Between a figure's thigh and its foot sits one link that bends fore and aft at the knee and sideways at the ankle. The datum is the knee axis: x across, y up, z forward.

- Knee: a soft bush, 5 mm long, at x 6.9 grips a 4.0 mm round. A hard 4.2 mm bore spans x -3.1 to -4.3. The thigh's slot is 6 mm wide and stops an 8.4 mm deep neck at 20°. The thigh's end is round, of 7.5 mm radius.
- Ankle: its axis runs along z at y -21. A like bush sits at z 10.2, and a 4.2 mm bore spans z -6.5 to -7.7.
- The foot's opening is 12.4 mm along z and stops a 12 mm wide link at 20°. Its floor is 7 mm below the ankle axis.
- Load: 2 N, with each bush slipping at up to 125 N mm.
- Output: 20,000 a year, one shape for both legs.

Two crossed axes in one piece suit an ABS moulding parted through the knee pegs. Those pegs lie in the parting plane, and the ankle pegs point the way the mould opens.

All four pegs are 4.0 mm. If one peg took the whole 2 N at the middle of its bush, 4.1 mm out, bending would be 2 × 4.1 / 6.3 = 1.3 N/mm², which is little for ABS. Posing asks more of it: a bush that slips at 125 N mm twists its peg with 125 / 12.6 = 9.9 N/mm², still under half of the 23 N/mm² or so at which ABS yields in shear.

The neck is 5.6 mm wide, 0.2 mm clear on each side of the slot. Below it the body is 12 mm square. It starts 7.8 mm under the knee, 0.3 mm clear of the thigh's round end, and stops 3.5 mm below the ankle. Tipped 20°, its corner reaches 5.3 mm down and still misses the foot's floor.

A side core hollows the body from below to 1.5 mm walls, and a narrower hollow runs up into the neck, so neither sinks.

CAD program (CadQuery, mm):

```python
"""Shin. A cross link: the knee's pegs lie along X, the ankle's along Z."""

import cadquery as cq

WALL = 1.5
THIN = 1.2
DRAFT = 1
LEAD_IN = 0.3
PLAY = 0.2
PEG = 4
BUSH_LENGTH = 5
KNEE_HEIGHT = 30
ANKLE_HEIGHT = 9
KNEE_R = 7.5
KNEE_BUSH_X = 6.9
SHIN_LENGTH = KNEE_HEIGHT - ANKLE_HEIGHT
SHIN_HALF, SHIN_END, TONGUE_HALF, TONGUE_R = 6, 3.5, 2.8, 4.2
ANKLE_BUSH_Y = 10.2


def oblong(width, height, radius):
    return cq.Sketch().rect(width, height).vertices().fillet(radius)


def shin_core():
    """The hollow of the shin, which a side core forms from below."""
    sole, roof, wall = -SHIN_LENGTH - SHIN_END, -KNEE_R - LEAD_IN - WALL, SHIN_HALF - WALL
    lower = (
        cq.Workplane("ZX", origin=(0, sole - 1, 0))
        .placeSketch(oblong(2 * wall, 2 * wall, 0.8))
        .extrude(roof - sole + 1, taper=DRAFT)
    )
    upper = (
        cq.Workplane("ZX", origin=(0, roof, 0))
        .placeSketch(oblong(2 * (TONGUE_R - WALL), 2 * (TONGUE_HALF - THIN), 0.6))
        .extrude(1.5 - roof, taper=DRAFT)
    )
    return lower.union(upper)


top = -KNEE_R - LEAD_IN
sole = -SHIN_LENGTH - SHIN_END

# Tongue, drafted to both sides and rounded in the side view
side_view = (
    cq.Workplane("YZ", origin=(0, (top - 1 + TONGUE_R) / 2, 0))
    .rect(TONGUE_R - top + 1, 2 * TONGUE_R)
    .extrude(TONGUE_HALF + 1, both=True)
    .edges("|X and >Y")
    .fillet(TONGUE_R - 0.1)
)
tongue = (
    cq.Workplane("XY", origin=(0, (top - 2 + TONGUE_R + 1) / 2, 0))
    .rect(2 * TONGUE_HALF, TONGUE_R + 1 - top + 2)
    .extrude(TONGUE_R + 1, taper=DRAFT)
    .mirror("XY", union=True)
    .intersect(side_view)
)

# Shin body
body = (
    cq.Workplane("XY", origin=(0, (sole + top) / 2, 0))
    .placeSketch(oblong(2 * SHIN_HALF, top - sole, 0.9))
    .extrude(SHIN_HALF, taper=DRAFT)
    .faces(">Z")
    .edges()
    .fillet(0.7)
    .mirror("XY", union=True)
)

# Pegs with a lead-in at their ends
knee_pegs = (
    cq.Workplane("YZ")
    .circle(PEG / 2)
    .extrude(KNEE_BUSH_X + BUSH_LENGTH / 2 - PLAY, both=True)
    .faces("<X or >X")
    .edges()
    .chamfer(LEAD_IN)
)
ankle_low = -(ANKLE_BUSH_Y - 1)
ankle_high = ANKLE_BUSH_Y + BUSH_LENGTH / 2 - PLAY
ankle_pegs = (
    cq.Workplane("XY", origin=(0, -SHIN_LENGTH, ankle_low))
    .circle(PEG / 2)
    .extrude(ankle_high - ankle_low)
    .faces("<Z or >Z")
    .edges()
    .chamfer(LEAD_IN)
)

result = body.union(tongue).union(knee_pegs).union(ankle_pegs).cut(shin_core())
```
